This rear body of an air-driven lathe spindle holds its motor and reducer, and must slide through a 23 mm holder bore in coolant. Measured from its front face, the front body enters with a 20.98 mm pilot, 3 mm long, and an M20 x 0.5 thread that ends at 10 mm; two 8 x 16 x 5 mm carrier bearings start at 20 and 44.5 mm, with a 1.5 mm wave spring behind the first, and a 16 mm flange turns at 50.2 to 54.9 mm. The 20 mm gear and motor stack slides in from behind, stops at 55 mm and is clamped at 99.5 mm by a cap with an M21 x 0.5 thread, whose O-ring starts at 103.8 mm and flange at 105.9 mm. Air at 5 bar and a 5.6 N m hose tug load it, service unscrews both ends with spanners, and we need 1,000 a year.

The holder and the motor stack leave a tube 23 mm outside and 20 mm inside, so the wall round the motor is 1.5 mm. It is turned from stainless 420 for the coolant, hardened, then ground to 23 +0/-0.01 outside and H6 in the bearing and motor bores.

The bore steps up from the middle towards the rear, so carrier and motor go in from behind. A 14 mm rib between the bearing seats stops the rear bearing and backs the wave spring. At 55 mm a 1.4 mm shoulder stops the stack.

The M21 thread has a 20.5 mm core, which lets the 20 mm stack pass. Thread and front pilot leave 1 mm of wall. There the hose tug gives 5,600 N mm / 364 mm³ = 15 MPa.

Both joints need a spanner grip. The flats, 20 mm across, sit 52 mm from the front, over a 17.2 mm bore, and keep 1.4 mm of wall. Over the motor bore they would leave none.

CAD program (OpenSCAD, mm):

```openscad
// Main housing, with its front face at z = 0. Names that end in _X are stations
// from the whole spindle body's front face, 47.5 mm ahead of it.

$fn = 96;

BODY_D = 23;
BODY_L = 166.6;
CAP_L = 13.5;
SEAM_X = 47.5;
CAP_X = BODY_L - CAP_L;
FLAT_AF = 20;
FLAT_W = 3;
FLAT_FLANK = 30;
MAIN_FLAT_X = 99.5;
EDGE = 0.2;
FINE = 0.5;
RUN_OUT = 1;
BODY_THREAD = 20;
CAP_THREAD = 21;
// joint of the housings
PILOT_D = 21;
PILOT_X = SEAM_X + 3;
SPIGOT_X = SEAM_X + 10;
TAKE_UP = 0.3;  // the cap's flange stands off the housing, so that the cap clamps the stack
SHAFT_BRG_D = 16;  // 688
RING_X = 102.5;
RING_W = 4.5;
RIB_X = 74;
RIB_END_X = 92;
FLANGE_X = 97.7;
WASHER_T = 0.5;
MOTOR_D = 20;
CYLINDER_L = 27;
FRONT_PLATE_L = 7;
REAR_PLATE_L = 5.5;
FRONT_PLATE_X = RING_X + RING_W + WASHER_T;
CYLINDER_X = FRONT_PLATE_X + FRONT_PLATE_L;
REAR_PLATE_X = CYLINDER_X + CYLINDER_L;
CAP_FACE_X = REAR_PLATE_X + REAR_PLATE_L;  // the cap clamps the stack metal to metal, and backs the motor's rear bearing
CAP_SEAL_X = CAP_X - 1.8;
CAP_SEAL_BORE = 21.2;

// A turned contour, as [diameter, start, end], from rows of [diameter, end].
function steps(origin, rows) = [
    for (i = [0 : len(rows) - 1])
        [rows[i][0], i > 0 ? rows[i - 1][1] - origin : 0, rows[i][1] - origin]
];

MAIN_OUT = steps(SEAM_X, [[BODY_D, CAP_X]]);
MAIN_IN = steps(SEAM_X, [
    [PILOT_D, PILOT_X + 0.5],
    [BODY_THREAD, SPIGOT_X + RUN_OUT],
    [BODY_THREAD - FINE, SPIGOT_X + 2 * RUN_OUT],
    [SHAFT_BRG_D, RIB_X],
    [14, RIB_END_X],
    [SHAFT_BRG_D, FLANGE_X],
    [17.2, RING_X],
    [MOTOR_D, CAP_FACE_X - RUN_OUT / 2],
    [CAP_THREAD - FINE, CAP_FACE_X + RUN_OUT / 2],
    [CAP_THREAD, CAP_SEAL_X - TAKE_UP],
    [CAP_SEAL_BORE, CAP_X]
]);

// The width of the chamfer on an edge that stands proud by drop.
function broken(drop) = drop > EDGE + 0.15 ? EDGE : 0;

// The corners [radius, z] of turned steps, with their free edges broken.
function contour(rows, inside = false) =
    let (
        way = inside ? -1 : 1,
        last = len(rows) - 1,
        points = [
            for (i = [0 : last])
                let (
                    r = rows[i][0] / 2,
                    z0 = rows[i][1],
                    z1 = rows[i][2],
                    c0 = broken(i > 0 ? way * (r - rows[i - 1][0] / 2) : 1),
                    c1 = broken(i < last ? way * (r - rows[i + 1][0] / 2) : 1)
                )
                each [[r - way * c0, z0], [r, z0 + c0], [r, z1 - c1], [r - way * c1, z1]]
        ]
    )
    [for (i = [0 : len(points) - 1]) if (i == 0 || points[i] != points[i - 1]) points[i]];

// The section that a turned piece is revolved from.
module half_section(outside, bore) {
    inner = contour(bore, inside = true);
    polygon(concat(contour(outside), [for (i = [len(inner) - 1 : -1 : 0]) inner[i]]));
}

// The body's two spanner flats, with their sloping flanks.
module spanner_notches(z) {
    depth = 2;
    mouth = FLAT_W / 2 + depth * tan(FLAT_FLANK);
    for (a = [0, 180])
        translate([0, 0, z])
            rotate([90, 0, a])
                linear_extrude(height = BODY_D, center = true)
                    translate([FLAT_AF / 2, 0])
                        polygon([[0, -FLAT_W / 2], [depth, -mouth], [depth, mouth], [0, FLAT_W / 2]]);
}

module housing() {
    difference() {
        rotate_extrude() half_section(MAIN_OUT, MAIN_IN);
        spanner_notches(MAIN_FLAT_X - SEAM_X);
    }
}

housing();
```
